Each of the four link chains in our toggle clamp has a rear link made of two leaves, one on each side of the platen's lug. This task is the inner leaf, the one that is also driven.

Datum: the platen pin, 90 mm thick. The knee pin, also 90 mm, is 310 mm away. A 45 mm drive pin lies 235 mm from the datum, 10 degrees inward of the line to the knee. None of the three turns in the leaf, and the drive pin has no other hold.

Sideways there are 51 mm between the drive link and the lug. The platen's face is 170 mm behind the datum pin. As the die opens, the knee swings inward and back, until its centre is 87 mm from that face.

A chain carries 1,000 kN in compression, half of it in this leaf, 200,000 times a year. The drive pin adds an estimated 130 kN. Yearly need: 240.

The leaf is a strut with three pin holes. At 240 a year a forging die doesn't pay, so it is flame cut from 42CrMo4 plate, milled to 50 mm, and bored. The pins sit straight in the steel, without bushes, since they don't turn in it. The pressure under a 90 mm pin is 500 kN / (90 x 50 mm) = 111 MPa.

The outline is a band round two eyes, of 95 mm radius at the platen and 82 mm at the knee. The smaller one is needed because the open knee stands 87 mm from the platen's face: 82 mm clears it by 5, and 95 mm would hit it.

The weakest section runs through the drive pin's hole. There 6,066 mm² remain, so the mean stress is 82 MPa. Between this hole and the knee's stand 21 mm of steel; on the straight line between the pins it would be 7.5 mm.

An M10 thread from the inward edge takes a set screw that locks the drive pin.

CAD program (CadQuery, mm):

```python
"""Inner link."""

from math import acos, cos, degrees, radians, sin

import cadquery as cq


def size(span):
    return span[1] - span[0]


def polar(r, angle, about=(0, 0)):
    return (about[0] + r * cos(radians(angle)), about[1] + r * sin(radians(angle)))


LINK_1 = 310
ARM_D = 235
ARM_ANGLE = 10
MAIN_PIN = 90
DRIVE_PIN = 45
INNER_LEAF_Y = (120.5, 170.5)
EYE_1 = 95  # eye radius at the origin
EYE_2 = 82  # eye radius at the far end


def make_inner_link():
    drive = polar(ARM_D, -ARM_ANGLE)
    far = (LINK_1, 0)
    normal = degrees(acos((EYE_1 - EYE_2) / LINK_1))  # of the upper tangent line

    link = (
        cq.Workplane("XZ")
        .moveTo(*polar(EYE_1, normal))
        .threePointArc((-EYE_1, 0), polar(EYE_1, -normal))
        .lineTo(*polar(EYE_2, -normal, far))
        .threePointArc((LINK_1 + EYE_2, 0), polar(EYE_2, normal, far))
        .close()
        .pushPoints([(0, 0), far])
        .circle(MAIN_PIN / 2)
        .pushPoints([drive])
        .circle(DRIVE_PIN / 2)
        .extrude(size(INNER_LEAF_Y) / 2, both=True)
    )

    # cross hole from the lower edge into the drive pin's bore
    cross_hole = (
        cq.Workplane("XY", origin=(drive[0], 0, -100))
        .circle(10 / 2)
        .extrude(drive[1] + 100)
    )
    return link.cut(cross_hole)


result = make_inner_link()
```
